Design the support that carries the meat across a V-shaped roasting rack; each rack has five, so 50,000 are needed a year. It hangs under two level, parallel rails of 6.5 mm round wire, whose centre lines are 278 mm apart, and it is fixed to both. Measured from the rails' centre height, the rack's end arms slope down at 26° from each rail to meet 67.8 mm below, and the support must follow the same slope. The grate is 99 mm below the rails' centres, and at least 15 mm above it must stay free. In the worst case a short, heavy bird puts 45.7 N on the middle of one support, and half as much again in a jerk. Hands and cleaning cloths pass its ends. It sees 200 °C, fat, salt and dishwashers.

A single V of 6 mm 304 stainless wire does the job, with two straight arms at 26° and one bend of 8 mm centre-line radius. It lies against the undersides of the rails, and its lowest point clears the grate by 22 mm.

The middle is the most stressed place: 45.7 × 278 / 4 = 3,180 N·mm, or 150 MPa in a straight wire. The tight bend raises that 1.39 times at its inner side, to 208 MPa, and to 313 MPa in a jerk. Bright-drawn wire, 1/8 hard, yields at 380 MPa, and no weld softens it there. A 5 mm wire would reach 506 MPa there in the jerk.

Each end is resistance welded to its rail, without filler. The wire runs 4 mm past the crossing and has a 1 mm chamfer, which takes off the sharp edge. That leaves 3 mm of full round wire beyond the weld's centre, for a weld of 2.25 mm radius.

At 50,000 a year, the wire is cut, chamfered and bent once on a CNC former.

The model, in FreeCAD:

```python
"""Cross wire. A V with blunted ends; the origin is its apex."""

from math import cos, radians, sin, tan

import FreeCAD as App
import Part
from FreeCAD import Vector

WIRE_D = 6  # this wire
BEND_R = 8
FRAME_D = 6.5  # the rails' wire
WELD_CENTRES = (FRAME_D + WIRE_D) / 2 - 0.04  # crossed wires touch, without their weld's set-down or bead
FRAME_WIDTH = 278
SLOPE = 26  # of each arm of the V
STUB = 4  # past the crossing with the rail at all ten ends, so that the whole weld lies on round wire
END_CHAMFER = 1
slope = radians(SLOPE)
CROSS_ARM = FRAME_WIDTH / 2 / cos(slope) + WELD_CENTRES * tan(slope) + STUB

end_y, end_z = CROSS_ARM * cos(slope), CROSS_ARM * sin(slope)
bend_start = BEND_R * tan(slope)  # from the apex, along each arm
bend_y, bend_z = bend_start * cos(slope), bend_start * sin(slope)

left_end = Vector(0, -end_y, end_z)
left_bend = Vector(0, -bend_y, bend_z)
right_bend = Vector(0, bend_y, bend_z)
right_end = Vector(0, end_y, end_z)

centre = Part.Wire([
    Part.LineSegment(left_end, left_bend).toShape(),
    Part.Arc(left_bend, Vector(0, 0, BEND_R / cos(slope) - BEND_R), right_bend).toShape(),
    Part.LineSegment(right_bend, right_end).toShape(),
])

profile = Part.Wire([Part.Circle(left_end, Vector(0, cos(slope), -sin(slope)), WIRE_D / 2).toShape()])
cross_wire = centre.makePipeShell([profile], True, False)

end_edges = [edge for face in cross_wire.Faces if isinstance(face.Surface, Part.Plane) for edge in face.Edges]
cross_wire = cross_wire.makeChamfer(END_CHAMFER, end_edges)

result = cross_wire
Part.show(result)
```
